We need the rear bearing carrier of a 40 mm servo motor, which also bears the encoder and its cap. All positions are distances behind the motor's mounting face.

The housing has a 36 mm bore up to 65.3, then a pocket that follows its 40 mm outline 0.9 mm inside. That outline is a square with two corners, at 45° and 225°, scooped out to a 3.75 mm radius for the heads of M4 mounting screws on a 46 mm circle. Two M3 screws come from the front at (-16, 16) and (16, -16), with their tips at 73. Two more M3 screws come from the rear on the same axes, with their tips at 75; they hold a cap that must stop at 80. A flat gasket lies between 67.8 and the cap's edge at 69.

The bearing is 6 x 15 x 5, from 64 to 69. It brings 25 N across and 64 N rearward, and must not shift, as the encoder's gap depends on it. From 69 rearward an 8.6 mm encoder hub turns with the shaft, and must pass through the carrier freely. A clamping plate on its front takes two M2 screws, 12 mm from the axis at 45°. The encoder base sits on a 30 mm round at 71, with two M2 screws at 135° on the same radius.

The joint to the housing must keep out water jets. Yearly need: 20,000.

The encoder reads the shaft's position from here, so the bearing is held both ways. Its 15.01 mm seat ends in a shoulder that takes the 64 N. The face beside it lies 0.2 mm lower than the bearing, so that the plate presses on the ring and not on the shield.

I cast the piece in A380, because posts, rim and pockets then cost no machining. Pilot, seat and clamping face are turned in one chucking. The pilot is 35.97 mm, with a groove for a 1 mm O-ring.

Two posts rise to 80 and stop the cap, which sets the gasket's gap at 1.2 mm. One M3 thread runs through each post and serves both screws, with 7.7 mm of engagement for the front one. Draft brings the post from 5.4 to 5.0 mm, so 1 mm of wall is left round the thread at its tip. Diagonal ribs, 5 mm wide at the root, hold the four M2 threads between the cored pockets.

CAD program (build123d, mm):

```python
"""Rear shield."""

import math
from build123d import *

FRAME = 40
HALF = FRAME / 2
CORNER_R = 3.7
MOUNT_PCD = 46  # 40 mm servo flange: two M4 on a 46 circle
MOUNT_ANGLE = 45
RELIEF_R = 3.75  # clears an ISO 4762 M4 head
RELIEF_FLARE = 53
RELIEF_EDGE_R = 0.6
CASE_AT = 16
CASE_POINTS = [(-CASE_AT, CASE_AT), (CASE_AT, -CASE_AT)]
CASE_SCREW = 3
LEAD_IN = 0.3
DRAFT = 1
CAST_DRAFT = 2
CORE_DRAFT, CAST_FILLET = 5, 0.6
PILOT_PLAY = 0.03
SEAL_DEPTH = 0.78
SEAL_GROOVE = 1.3
SEAL_LAND = 0.8
GASKET = 1.2
REAR_BEARING = (6, 15, 5, 8.9)
REAR_BEARING_Z = 64
REAR_BEARING_END = REAR_BEARING_Z + REAR_BEARING[2]
SEAT_PLAY = 0.01
SEAM_Z = 69
HOUSING_LIP = 0.9
INSET_EDGE_R = 3.2
STATOR_BORE = 36
RIM_END = SEAM_Z - GASKET
RIM_Z, RIM_INSET = RIM_END - 2.5, HOUSING_LIP + 0.25
REAR_PILOT_START = RIM_Z - 3
REAR_FACE_Z = REAR_BEARING_Z + 0.2  # the bearing stands proud, so the retainer springs over it
REAR_RING_ID = 31.6
REAR_HUB_D = 20
REAR_POCKET_D = 28.6
REAR_POCKET_Z = 66.3
REAR_RIB_W = 5
PAD_D, PAD_END = 30, 71
REAR_SHAFT_HOLE = 12
POST_D, POST_END = 5.4, 80
SMALL_SCREW = 2
RETAINER_AT, RETAINER_ANGLE = 12, 45
BASE_SCREW_AT, BASE_SCREW_ANGLE = 12, 135


def level(z):
    return Plane.XY.offset(z)


def polar(radius, angle):
    return radius * math.cos(math.radians(angle)), radius * math.sin(math.radians(angle))


def opposite(radius, angle):
    return [polar(radius, angle), polar(radius, angle + 180)]


def half_section(*points):
    """A profile of (radius, z) points, to be revolved about z."""
    with BuildSketch(Plane.XZ) as profile:
        Polygon(*points, align=None)
    return profile.sketch


def circles(points, d, z):
    with BuildSketch(level(z)) as pattern:
        with Locations(*points):
            Circle(d / 2)
    return pattern.sketch


def drafted(sketch, amount, angle):
    """An extrusion that narrows by the draft angle as it leaves its sketch."""
    solids = []
    for face in sketch.faces():
        way = face.normal_at() * math.copysign(1, amount)
        with BuildPart() as prism:
            extrude(face, amount)
            draft([f for f in prism.faces() if abs(f.normal_at().dot(way)) < 0.5], Plane(face.center(), z_dir=way), angle)
        solids += prism.solids()
    return solids


def frame_section(z=0, inset=0):
    """The body's outline: a square, scooped out behind both mounting holes. An inset one has rounder edges, for the end mill."""
    apex = MOUNT_PCD / 2 - (RELIEF_R + inset) / math.sin(math.radians(RELIEF_FLARE))
    run, rise = polar(HALF, RELIEF_FLARE)
    with BuildSketch() as scoop:
        Polygon((apex, 0), (apex + run, -rise), (apex + run, rise), align=None)
        fillet(scoop.vertices().sort_by(Axis.X)[0], RELIEF_R + inset)
    with BuildSketch(level(z)) as section:
        Rectangle(FRAME - 2 * inset, FRAME - 2 * inset)
        fillet([v for v in section.vertices() if v.X * v.Y < 0], CORNER_R - inset)
        with PolarLocations(0, 2, MOUNT_ANGLE):
            add(scoop.sketch, mode=Mode.SUBTRACT)
        edges = [v for v in section.vertices() if v.X * v.Y > 0 and math.isclose(max(abs(v.X), abs(v.Y)), HALF - inset)]
        fillet(edges, INSET_EDGE_R - inset if inset else RELIEF_EDGE_R)
    return section.sketch


def shield_pockets(outside, inside, rib, floor, mouth):
    """Four cored pockets between the diagonal ribs of a shield."""
    with BuildSketch(level(floor)) as pockets:
        Circle(outside / 2)
        Circle(inside / 2, mode=Mode.SUBTRACT)
        for turn in (45, 135):
            Rectangle(FRAME, rib, rotation=turn, mode=Mode.SUBTRACT)
        fillet(pockets.vertices(), 1.2)
    with BuildPart() as cores:
        add(drafted(pockets.sketch, mouth - floor, -CORE_DRAFT))
    return [core.fillet(CAST_FILLET, core.edges().filter_by_position(Axis.Z, floor - 0.01, floor + 0.01)) for core in cores.solids()]


def pilot_points(bore, root, tip):
    """A shield's pilot from root to tip, with its O-ring groove and lead-in."""
    way, r, floor = math.copysign(1, tip - root), (bore - PILOT_PLAY) / 2, bore / 2 - SEAL_DEPTH
    near, far = root + way * SEAL_LAND, root + way * (SEAL_LAND + SEAL_GROOVE)
    return [(r, root), (r, near), (floor, near), (floor, far), (r, far), (r, tip - way * LEAD_IN), (r - LEAD_IN, tip)]


def rear_rim():
    """The cast rim of the rear shield with the two posts that take the case and cap screws."""
    with BuildPart() as rim:
        add(drafted(frame_section(RIM_Z, RIM_INSET), RIM_END - RIM_Z, CAST_DRAFT))
        add(drafted(circles(CASE_POINTS, POST_D, RIM_END), POST_END - RIM_END, DRAFT))
    return rim.part


def rear_pockets(mouth):
    return shield_pockets(REAR_POCKET_D, REAR_HUB_D, REAR_RIB_W, REAR_POCKET_Z, mouth)


seat, pad = (REAR_BEARING[1] + SEAT_PLAY) / 2, PAD_D / 2
with BuildPart() as shield:
    add(rear_rim())
    revolve(half_section((0, RIM_Z), *pilot_points(STATOR_BORE, RIM_Z, REAR_PILOT_START), (REAR_RING_ID / 2 + LEAD_IN, REAR_PILOT_START),
                         (REAR_RING_ID / 2, REAR_FACE_Z), (0, REAR_FACE_Z)), Axis.Z)
    revolve(half_section((0, RIM_END), (pad, RIM_END), (pad, PAD_END - LEAD_IN), (pad - LEAD_IN, PAD_END), (0, PAD_END)), Axis.Z)
    add(rear_pockets(REAR_FACE_Z), mode=Mode.SUBTRACT)
    revolve(half_section((0, REAR_FACE_Z), (seat + LEAD_IN, REAR_FACE_Z), (seat, REAR_FACE_Z + LEAD_IN), (seat, REAR_BEARING_END),
                         (REAR_SHAFT_HOLE / 2, REAR_BEARING_END), (REAR_SHAFT_HOLE / 2, PAD_END), (0, PAD_END)), Axis.Z, mode=Mode.SUBTRACT)
    extrude(circles(CASE_POINTS, CASE_SCREW, RIM_Z), POST_END - RIM_Z, mode=Mode.SUBTRACT)
    tapped = opposite(RETAINER_AT, RETAINER_ANGLE) + opposite(BASE_SCREW_AT, BASE_SCREW_ANGLE)
    extrude(circles(tapped, SMALL_SCREW, REAR_BEARING_Z), PAD_END - REAR_BEARING_Z, mode=Mode.SUBTRACT)

result = shield.part
```
